The drive of a small toy's left wheel sits in a housing split at x 11; this piece closes it on the inboard side. In mm: x out from the toy's centre line, y toward the tail, z up from the ground.

The outer half has raised rings, 2.9 dia and 0.6 high, round its two holes for 1.7 mm screws at y -11.6, z 13.1 and y 6.5, z 19.0. Screws come from inboard.

To hold: a motor 7.0 x 16.5 along y at x 11, z 19.6, front face y -6.9; a gear pin 1.5 dia starting at x 6.6, y -2.2, z 11.1, whose gear's hub begins at x 8.15; an axle end 2.0 dia, pointed over its first 0.4, starting at x 6.2, y 5, z 9, turning at 240 rpm under about 2 N. Gears reach 6 from their axes, the worm 3.5.

Wire combs reach x 2.1 at y -3, and x 6.0 at y -15.5; the base's floor is z 2.7. Number a year: 200,000.

Two shafts end here and the motor is clamped here, so the lid has to sit true on the outer half. Recesses 3.0 mm wide and 0.7 mm deep fit over the rings and place it before the screws go in.

It is moulded in acetal because the axle turns directly in it. That bearing has a 2.12 mm bore and about 1.1 mm of full contact: 2 / (2.0 × 1.1) = 0.9 MPa. The gear pin need not turn, so its hole is a closer 1.54 mm and blind, which stops the pin from wandering toward the wires.

Both bosses rise inside to x 8.0, and the pin's one leaves the gear's hub 0.15 mm.

The shell is 4 mm deep with a 1 mm end wall, its outermost boss ends at x 5.5 and the motor's seat at x 6.3, both clear of the combs beside them. Half of a 6.92 mm round squeezes the motor. The screw ears are 1.8 mm thick. The floor is open below the axle.

CAD program (build123d, mm):

```python
"""Left gear lid."""

import math
from build123d import *

WALL = 1.0
DRAFT = 1.0
SLOPE = math.tan(math.radians(DRAFT))
CLEAR_D = 1.9
AXLE_Y = 5.0
TYRE_D = 18.0
AXLE_Z = TYRE_D / 2
AXLE_D = 2.0
MODULE = 0.5
WORM_WHEEL_TEETH = 22
PINION_TEETH = 8
GEAR_TEETH = 22
WORM_PITCH_D = 6.0
WORM_L = 7.0
LAY_HUB_X = 8.15
LAY_RISE = 2.1
LAY_Y = AXLE_Y - math.sqrt((MODULE * (PINION_TEETH + GEAR_TEETH) / 2) ** 2 - LAY_RISE ** 2)
LAY_Z = AXLE_Z + LAY_RISE
LAY_PIN_D = 1.5
LAY_PIN_X = 6.6
MOTOR_X = 11.0
MOTOR_D = 7.0
MOTOR_L = 16.5
MOTOR_Z = LAY_Z + (MODULE * WORM_WHEEL_TEETH + WORM_PITCH_D) / 2
MOTOR_Y = LAY_Y - WORM_L / 2 - 1.2
MOTOR_GRIP = 0.08
CASE_HALF, CASE_RIM, EAR_D, EAR_T = 4.0, 1.2, 5.2, 1.8
CASE_SCREWS = [(-11.6, 13.1), (6.5, 19.0)]  # y, z
BASE_Z = 1.6
BASE_T = 1.1
FLOOR_Z = BASE_Z + BASE_T


def inset(points, by):
    """A polygon with every edge moved inward."""
    turn = math.copysign(1, sum(a[0] * b[1] - a[1] * b[0] for a, b in zip(points, points[1:] + points[:1])))
    out = []
    for a, b, c in zip(points[-1:] + points[:-1], points, points[1:] + points[:1]):
        u, v = (Vector(b) - Vector(a)).normalized(), (Vector(c) - Vector(b)).normalized()
        step = Vector(-u.Y - v.Y, u.X + v.X) * (turn * by / (1 + u.dot(v)))
        out.append((b[0] + step.X, b[1] + step.Y))
    return out


def tapered(low, z0, high, z1):
    return Solid.make_loft([Wire.make_polygon([(x, y, z) for x, y in points]) for points, z in ((low, z0), (high, z1))], ruled=True)


def prism(points, z0, z1, draft=0):
    """An upright prism on the polygon at z0, which narrows toward z1 by the draft."""
    if draft:
        return tapered(points, z0, inset(points, abs(z1 - z0) * math.tan(math.radians(draft))), z1)
    return Solid.extrude(Face(Wire.make_polygon([(x, y, z0) for x, y in points])), (0, 0, z1 - z0))


def rectangle(x0, x1, y0, y1):
    return [(x0, y0), (x1, y0), (x1, y1), (x0, y1)]


def slab(x0, x1, y0, y1, z0, z1):
    return prism(rectangle(x0, x1, y0, y1), z0, z1)


def rod(start, way, length, d, end_d=None):
    plane = Plane(start, z_dir=way)
    return Solid.make_cone(d / 2, end_d / 2, length, plane) if end_d else Solid.make_cylinder(d / 2, length, plane)


def lead_in(at, way, d, size=0.3):
    """The chamfer at the mouth of a hole that runs from at along way."""
    return rod(Vector(at) - Vector(way) * 0.1, way, size + 0.2, d + 2 * size + 0.2, d - 0.2)


def across(profile, x0=-70, x1=70):
    """A prism along x on a polygon of (y, z)."""
    return Solid.extrude(Face(Wire.make_polygon([(x0, y, z) for y, z in profile])), (x1 - x0, 0, 0))


def case_outline(grow):
    """The room round the gears and the worm, seen along the axle."""
    with BuildSketch(Plane.YZ, mode=Mode.PRIVATE) as outline:
        with Locations((AXLE_Y, AXLE_Z)):
            Circle(6.3 + grow)
        with Locations((LAY_Y, LAY_Z)):
            Circle(6.5 + grow)
        with Locations((LAY_Y, MOTOR_Z - 2)):
            RectangleRounded(WORM_L + 2.4 + 2 * grow, 12 + 2 * grow, 0.5 + grow)
    return outline.sketch


def case_openings():
    """For the motor's leads, and for the axle gear, which runs close over the floor."""
    return [rod((MOTOR_X, MOTOR_Y - MOTOR_L - 2, MOTOR_Z), (0, 1, 0), 3, 4.6), slab(MOTOR_X - CASE_HALF, MOTOR_X + CASE_HALF, AXLE_Y - 4.6, AXLE_Y + 4.6, 0, 5)]


def case_half(way):
    """What the two halves of the left gear housing share: way is 1 for the outer one, -1 for the inner."""
    rear = MOTOR_Y - MOTOR_L
    with BuildPart() as half:
        extrude(case_outline(CASE_RIM).moved(Pos(MOTOR_X, 0, 0)), amount=CASE_HALF + WALL, dir=(way, 0, 0), taper=DRAFT)
        cradle = rod((MOTOR_X, rear - 2, MOTOR_Z), (0, 1, 0), MOTOR_L + 2.5, MOTOR_D + 2 * CASE_RIM)
        add(cradle.split(Plane((MOTOR_X, 0, 0), z_dir=(way, 0, 0))).split(Plane((MOTOR_X, rear - CASE_RIM, 0), z_dir=(-way * SLOPE, 1, 0))))
        for y, z in CASE_SCREWS:
            add(rod((MOTOR_X, y, z), (way, 0, 0), CASE_HALF + WALL if way > 0 else EAR_T, EAR_D, EAR_D - 0.2))
        y, z = CASE_SCREWS[1]
        add(across([(y - 1.6, z), (y - 2.6, AXLE_Z + 6), (y + 1.2, AXLE_Z + 6), (y + 1.2, z)], *sorted((MOTOR_X, MOTOR_X + way * 1.2))))  # web to the rear ear
        extrude(case_outline(0).moved(Pos(MOTOR_X, 0, 0)), amount=CASE_HALF, dir=(way, 0, 0), taper=DRAFT, mode=Mode.SUBTRACT)
        add(rod((MOTOR_X, rear, MOTOR_Z), (0, 1, 0), MOTOR_L + 0.3, MOTOR_D - MOTOR_GRIP), mode=Mode.SUBTRACT)
        near, far = sorted((MOTOR_X + way * 2, MOTOR_X + way * (CASE_HALF + 0.5)))
        add(slab(near, far, MOTOR_Y, MOTOR_Y + 1, MOTOR_Z - 1.5, MOTOR_Z + 1.5))  # the motor's front stop
        add(slab(0, 30, -30, 30, -5, FLOOR_Z), mode=Mode.SUBTRACT)
        add(case_openings(), mode=Mode.SUBTRACT)
    return half.part


def case_pegs(grow):
    """Rings round the screws, which locate the lid."""
    return [rod((MOTOR_X - 0.6 - grow, y, z), (1, 0, 0), 0.6 + grow, 2.9 + grow) for y, z in CASE_SCREWS]


side = 1

wall_x = MOTOR_X - CASE_HALF
with BuildPart() as lid:
    add(case_half(-1))
    add(rod((wall_x - 0.5, LAY_Y, LAY_Z), (-1, 0, 0), 1, 3.7))
    for y, z, d, end in ((AXLE_Y, AXLE_Z, AXLE_D + 0.12, wall_x - 2), (LAY_Y, LAY_Z, LAY_PIN_D + 0.04, LAY_PIN_X - 0.05)):
        add(rod((wall_x - 0.4, y, z), (1, 0, 0), LAY_HUB_X - 0.15 - wall_x + 0.4, d + 2.2))
        add([rod((end, y, z), (1, 0, 0), 4, d), lead_in((LAY_HUB_X - 0.15, y, z), (-1, 0, 0), d)], mode=Mode.SUBTRACT)
    add(case_pegs(0.1) + [rod((MOTOR_X - 3, y, z), (1, 0, 0), 4, CLEAR_D) for y, z in CASE_SCREWS], mode=Mode.SUBTRACT)
    if side < 0:
        mirror(about=Plane.YZ, mode=Mode.REPLACE)

result = lid.part
```
